The open top of a welded robot hull needs a flat seat for a removable cover plate on a foam gasket; 20 are needed a year. Take the rear wall's outer face as datum. The hull is 610 mm long and 320 mm wide outside, with side walls of 5 mm and end walls of 3 mm, and a bulkhead stands 363 to 366 mm from the datum. The cover is held by M6 screws, 175 mm either side of the centre line, at 130, 170, 196, 400 and 615 mm. It has two open slots, 5 mm wide, 158 mm from the centre line and 14 to 48 mm from the datum, and water from them must stay outside. Rubber tracks run 195 mm from the centre line. The seat carries about 700 N and lives in rain and mud.

A one-piece frame gives the gasket a face without joints. It is laser-cut from S235 and welded round the hull's top edge. Its thickness of 6 mm gives the M6 screws one diameter of thread, so no nuts are needed. Welding pulls holes out of place, and a tap only follows the hole it finds. So the laser leaves the ten screw holes out; after welding they are marked through the cover plate, drilled 5 mm and tapped.

The frame is 366 mm wide, which leaves 12 mm to each track. The screws sit 15 mm outside the side walls, so a wet thread leaks outdoors and not into the hull.

For most of its length the opening is flush with the side walls' inner faces, so that large units pass. Beside the cover's slots it narrows by 11 mm a side, and the gasket can seal on the inner side of them. A 13 mm bar crosses over the bulkhead and seals the two bays from each other.

The part in CadQuery (millimetres):

```python
"""Hull rim. y runs forward, and the datum, the rear wall's outer face, lies at y = -170; z = 0 is the hull's top edge."""

import cadquery as cq

SIDES = (-1, 1)
sheet_t = 3
plate_t = 5
thick_t = 6
hull_x = 160
hull_rear = -170
hull_front = 440
hull_in = hull_x - plate_t
notch_x = 183
strip_w, land_w, slot_at = 16, 11, (158, -139)
rim_screw_x = notch_x - strip_w / 2
platform_ys = (-40, 0)
hatch_ys = (26, 230, 445)
cross_bar = (189, 202)  # over the bulkhead, seals the two bays from each other
rim_screws = [(s * rim_screw_x, y) for s in SIDES for y in platform_ys + hatch_ys]


def span(half_width, rear, front, corner):
    """A rounded rectangular plate on the centre line, from rear to front."""
    return (
        cq.Workplane("XY", origin=(0, (rear + front) / 2, 0))
        .rect(2 * half_width, front - rear)
        .extrude(thick_t)
        .edges("|Z")
        .fillet(corner)
    )


def hull_mouth():
    """The hull's open top, narrower at the rear, where the gasket seals on the inner side of the cover's slots."""
    return (
        span(hull_in, slot_at[1] + 30, cross_bar[0], 3)
        .union(span(hull_in, cross_bar[1], hull_front - sheet_t, 3))
        .union(span(hull_in - land_w, hull_rear + sheet_t, 0, 3))
    )


result = (
    span(notch_x, hull_rear - 22, hull_front + 22, 10)
    .cut(hull_mouth())
    .faces(">Z")
    .workplane(origin=(0, 0, 0))
    .pushPoints(rim_screws)
    .hole(6)
)
```
